As a drone sprays 2.3 L/min, air must get into its tank through the filler cap. The cap has a hollow boss in its middle, 24 mm across; from the boss's top to the inside of the cap it is 7 mm, with an 18 mm bore right through. A flat rubber tether, 2 mm thick, lies round the boss just below its top. Its eye has a 24.6 mm hole and is 34 mm across. The wanted part lets the air in, and keeps the tether on the boss while leaving it free to turn as the cap is unscrewed. It meets farm chemicals and sun, and is fitted by hand without tools. One goes on each aircraft, 3,000 a year.

One rubber button can do both jobs. EPDM withstands weather and watery chemicals, and stretches enough to be pushed in and to leave its mould over an undercut.

The head is 30 mm across, so it overlaps the tether's 24.6 mm eye by 2.7 mm all round. It rests on the boss and does not pinch the tether, which can turn.

The stem is 18.6 mm across in the 18 mm bore and so fits tightly. Behind the cap it ends in a bead of 19.6 mm with a tapered nose, which snaps out below the bore. The stem is hollow, with a wall of about 2.4 mm, so the bead can fold inward on its way through.

Air enters by a 1.5 mm hole in the head. At 2.3 L/min it flows at 22 m/s, which costs about 0.6 x 22² / 0.6² = 800 Pa, little for a pump. The hole is always open, so a few drops may escape when the tank is tipped.

CAD program (OpenSCAD, mm):

```openscad
// Vent plug. Holds the tether on the cap, and lets air into the tank.

$fn = 96;

CAP_WALL = 2.5;

CAP_BOSS_D = 24;
CAP_BOSS_H = 4.5;

r = CAP_BOSS_D / 2 - 3;
bead = -CAP_WALL - CAP_BOSS_H;

module plug() {
    rotate_extrude()
        polygon([
            [0.75, 2.5], [14, 2.5], [15, 1.5], [15, 0],
            [r + 0.3, 0], [r + 0.3, bead],
            [r + 0.8, bead], [r + 0.8, bead - 0.5],
            [r - 0.6, bead - 2.5], [r - 2, bead - 2.5],
            [r - 2.2, 0], [0.75, 0]
        ]);
}

plug();
```
